- A light foot under a rotor guard. It steadies a parked flying platform that begins to tip, and doesn't carry it in normal landings.
- Datum: axis of the guard's lower rim tube, Ø20, level, 237 mm above the ground.
- The rim tube spans 638 mm between two uprights. The foot is welded to its underside, midway between them.
- After painting, cable ties 4.8 mm wide hold a net to the rim tube. They pass right round it, 69 and 208 mm to each side of its middle.
- With the craft level, the foot must clear the ground by 15 to 35 mm.
- It should slide over grass in any direction without digging in.
- Load: about 100 N upward at the bottom.
- Wet grass, scraping.
- 240 a year, one for each guard.

A loop of bent tube has no free end to dig in, and two welds hold it. I make it 380 mm wide between tube centres. Its lowest centre line is 203 mm below the rim's axis, so an 18 mm tube clears the ground by 25 mm.

The two outer net ties set this width (`LOOP_SPAN`). Each tie needs 205.7 to 210.5 mm from the middle. In a loop 425 mm wide, each leg would cover 203.5 to 221.5 mm and stand in the tie's way. At 380 mm it covers 181 to 199 mm, which leaves almost 7 mm between leg and tie for the weld.

The tube has a 1.5 mm wall. As a plain beam across the full span it sees 100 × 380/4 over 296 mm³, or 32 MPa. The wall is there more for the bends and for scraping than for this load.

Both bends have a 70 mm radius, nearly four diameters. I take 6061 in the T4 temper, because T6 is more likely to crack when bent. The ends are then coped to the rim's 10 mm radius with a ball mill, which gives a close joint for welding. The loop is coated together with its guard.

The model, in CadQuery:

```python
"""Loop skid. Hangs from the lower ring, whose axis is x."""

import cadquery as cq

CAGE_LOW = 237
RING_D = 20
LOOP_D, LOOP_WALL, LOOP_SPAN, LOOP_R, LOOP_Z, LOOP_SHORT = 18, 1.5, 380, 70, 34, 5.5  # the legs stand inside the outer net ties

half, drop = LOOP_SPAN / 2, CAGE_LOW - LOOP_Z
path = (
    cq.Workplane("XZ")
    .moveTo(-half, -LOOP_SHORT)
    .lineTo(-half, -drop + LOOP_R)
    .tangentArcPoint((-half + LOOP_R, -drop), relative=False)
    .lineTo(half - LOOP_R, -drop)
    .tangentArcPoint((half, -drop + LOOP_R), relative=False)
    .lineTo(half, -LOOP_SHORT)
)
ring = cq.Workplane("YZ").circle(RING_D / 2).extrude(half + LOOP_D, both=True)

result = (
    cq.Workplane("XY", origin=(-half, 0, -LOOP_SHORT))
    .circle(LOOP_D / 2)
    .circle(LOOP_D / 2 - LOOP_WALL)
    .sweep(path)
    .cut(ring)
)
```
